An optical encoder on the back of a servo motor needs a cover that also carries the feedback connector. Take z rearward from the cover's mouth and x toward the connector.

- Motor: flat face at z 0 with a centring ring 72.96 across and 5.5 high, which carries an O-ring. Four M3 threads, 7 deep, at x ±22.5, y ±35.5.
- Encoder: 61 across up to z 20.4. Above it a loop of harness reaches z 36.6.
- Connector: flange 38.1 square, four M3 at 29.4 pitch, on a gasket 0.8 thick when fitted. Its tail is 28.6 across and, with solder cups, 11 long.

Room: 59 long, and within 65 of the axis apart from the connector. It must come off for service although the O-ring sticks. Washed-down machines, IP65. We build 10,000 a year.

Connector and harness set the size. The 38.1 mm flange needs a flat nearly that long, and the loop reaches 36.6 mm. A length of 41 mm with a 3.5 mm end wall satisfies both.

The connector's pad lies 42 mm from the axis. With the gasket, the solder cups then end at 42.8 − 11 = 31.8 mm, which is 1.3 mm outside the encoder.

It is die-cast in A380: a round pot of 82 mm with an ear at top and bottom for the screws, and one slide for the connector's hole. Only the 73 mm mouth, the pad and the screw holes are machined. Tapered pins core the long screw holes and take bulk out of the ears.

The screw heads sit in open corner recesses, 7 mm deep. M3 x 40 screws then reach 6 mm into the motor's threads. A notch under each ear takes a screwdriver, to lift the cover off its O-ring.

CAD program (CadQuery, mm):

```python
"""Encoder cover."""

import math
import cadquery as cq

EDGE_R = 1
STOCK = 0.5  # on machined faces
WALL_DRAFT = 1.5
LEAD_IN = 0.5
CLEAR = {3: 3.5, 4: 4.5}  # clearance holes: M4 as ISO 273 medium, M3 0.1 wider than that
PITCH = {3: 0.5, 4: 0.7, 6: 1}
RUN_OUT = 2  # pitches that a blind hole is drilled past its thread
SOCKET_HOLES = 29.4
RING_D = 73
RING_H = 5.5
COVER_D, COVER_L, COVER_DRAFT = 82, 41, 0.75
EAR_W, EAR_H, EAR_R, EAR_BLEND = 55, 82.5, 4, 2
COVER_SCREWS, COVER_RECESS_R, COVER_RECESS_DEPTH = (45, 71), 3.6, 7
COVER_END, PRY_NOTCH, COVER_PIN_D, COVER_PIN_DRAFT = 3.5, (8, 2, 1.5), 5.4, 1.8
PAD_X, PAD_W, PAD_HOLE = 42, 40, 30.5
FRAME_DRAFT = 2


def tan(degrees):
    return math.tan(math.radians(degrees))


def corners(width, height):
    return [(x * width / 2, y * height / 2) for x, y in ((1, 1), (-1, 1), (-1, -1), (1, -1))]


def revolved(points):
    """A half section through (radius, z) points, revolved about z."""
    return cq.Workplane("XZ").polyline(points).close().revolve(360, (0, 0, 0), (0, 1, 0))


def rounded_rects(points, width, height, radius):
    return cq.Sketch().push(points).rect(width, height).reset().vertices().fillet(radius)


def tapped_hole(size, depth):
    """A blind thread that runs down from z = 0."""
    core, drilled = (size - PITCH[size]) / 2, depth + RUN_OUT * PITCH[size]
    return revolved([(0, 0), (size / 2, 0), (size / 2, -depth), (core, -depth), (core, -drilled), (0, -drilled - core * tan(20))])


SOCKET_THREAD = (3, 5.5)

COVER_BORE = [(RING_D / 2 + LEAD_IN, 0), (RING_D / 2, 1.2), (RING_D / 2, RING_H + 0.3)]


def cover_core():
    """The room inside the cover, as cast."""
    mouth, end = RING_D / 2 - STOCK + 0.1, COVER_L - COVER_END
    inner = mouth - end * tan(WALL_DRAFT)
    core = revolved([(0, -STOCK), (mouth, -STOCK), (inner, end), (0, end)])
    return core.faces(">Z").edges().fillet(1.5)


def pry_notches():
    """A screwdriver's blade goes in under each ear, and lifts the cover off its O-ring."""
    width, depth, height = PRY_NOTCH
    return (
        cq.Workplane("XY", origin=(0, 0, -STOCK))
        .placeSketch(rounded_rects([(0, -EAR_H / 2), (0, EAR_H / 2)], width, 2 * depth, 1))
        .extrude(height + STOCK, taper=5)
    )


def cover_pins():
    """The screw holes are cored, and take the bulk out of the ears."""
    length = COVER_L - COVER_RECESS_DEPTH + STOCK
    return (
        cq.Workplane("XY", origin=(0, 0, -STOCK))
        .pushPoints(corners(*COVER_SCREWS))
        .circle(COVER_PIN_D / 2)
        .extrude(length, taper=COVER_PIN_DRAFT)
    )


def cover_blank():
    """The round body with its two ears and the pad of the feedback receptacle."""
    r = COVER_D / 2
    ear_x, ear_y = EAR_W / 2, EAR_H / 2
    pad_x, pad_y, pad_r = PAD_X + STOCK + 0.35, PAD_W / 2, 2

    # Centre of the blend between ear and body, and where it meets the body
    blend_x = ear_x + EAR_BLEND
    blend_y = math.sqrt((r + EAR_BLEND) ** 2 - blend_x**2)
    meet_x, meet_y = (v * r / (r + EAR_BLEND) for v in (blend_x, blend_y))

    # The body's arc between pad and ear
    pad_end = math.sqrt(r**2 - pad_y**2)
    middle = (math.atan2(pad_y, pad_end) + math.atan2(meet_y, meet_x)) / 2
    mid_x, mid_y = r * math.cos(middle), r * math.sin(middle)

    return (
        cq.Workplane("XY", origin=(0, 0, -STOCK))
        .moveTo(pad_x, pad_r - pad_y)
        .lineTo(pad_x, pad_y - pad_r)
        .tangentArcPoint((pad_x - pad_r, pad_y), relative=False)
        .lineTo(pad_end, pad_y)
        .threePointArc((mid_x, mid_y), (meet_x, meet_y))
        .tangentArcPoint((ear_x, blend_y), relative=False)
        .lineTo(ear_x, ear_y - EAR_R)
        .tangentArcPoint((ear_x - EAR_R, ear_y), relative=False)
        .lineTo(EAR_R - ear_x, ear_y)
        .tangentArcPoint((-ear_x, ear_y - EAR_R), relative=False)
        .lineTo(-ear_x, blend_y)
        .tangentArcPoint((-meet_x, meet_y), relative=False)
        .threePointArc((-r, 0), (-meet_x, -meet_y))
        .tangentArcPoint((-ear_x, -blend_y), relative=False)
        .lineTo(-ear_x, EAR_R - ear_y)
        .tangentArcPoint((EAR_R - ear_x, -ear_y), relative=False)
        .lineTo(ear_x - EAR_R, -ear_y)
        .tangentArcPoint((ear_x, EAR_R - ear_y), relative=False)
        .lineTo(ear_x, -blend_y)
        .tangentArcPoint((meet_x, -meet_y), relative=False)
        .threePointArc((mid_x, -mid_y), (pad_end, -pad_y))
        .lineTo(pad_x - pad_r, -pad_y)
        .tangentArcPoint((pad_x, pad_r - pad_y), relative=False)
        .close()
        .extrude(COVER_L + STOCK, taper=COVER_DRAFT)
        .faces(">Z")
        .edges()
        .fillet(EDGE_R)
    )


def cover_casting():
    pad_hole = (
        cq.Workplane(cq.Plane((PAD_X + 2 * STOCK, 0, COVER_L / 2), (0, 1, 0), (-1, 0, 0)))
        .circle(PAD_HOLE / 2)
        .extrude(14, taper=2.5)
    )
    # The screw heads lie in open recesses at the corners of the ears
    recess_centres = corners(*(size + 2 * COVER_RECESS_R for size in COVER_SCREWS))
    recesses = (
        cq.Workplane("XY", origin=(0, 0, COVER_L - COVER_RECESS_DEPTH))
        .placeSketch(rounded_rects(recess_centres, 4 * COVER_RECESS_R, 4 * COVER_RECESS_R, COVER_RECESS_R))
        .extrude(COVER_RECESS_DEPTH, taper=-FRAME_DRAFT)
    )
    return (
        cover_blank()
        .cut(cover_core())
        .cut(pry_notches())
        .cut(cover_pins())
        .cut(pad_hole)
        .cut(recesses)
    )


bore = revolved([(0, -2), (COVER_D, -2), (COVER_D, 0), *COVER_BORE, (0, COVER_BORE[-1][1])])
screw_holes = cq.Workplane("XY").pushPoints(corners(*COVER_SCREWS)).circle(CLEAR[3] / 2).extrude(COVER_L)
pad_stock = cq.Workplane("YZ", origin=(PAD_X, 0, COVER_L / 2)).rect(2 * COVER_D, 2 * COVER_D).extrude(10)

tap = tapped_hole(*SOCKET_THREAD).val()
socket_threads = (
    cq.Workplane("YZ", origin=(PAD_X, 0, COVER_L / 2))
    .pushPoints(corners(SOCKET_HOLES, SOCKET_HOLES))
    .eachpoint(lambda at: tap.moved(at), True)
)

cover = cover_casting().cut(bore).cut(screw_holes).cut(pad_stock).cut(socket_threads)

result = cover
```
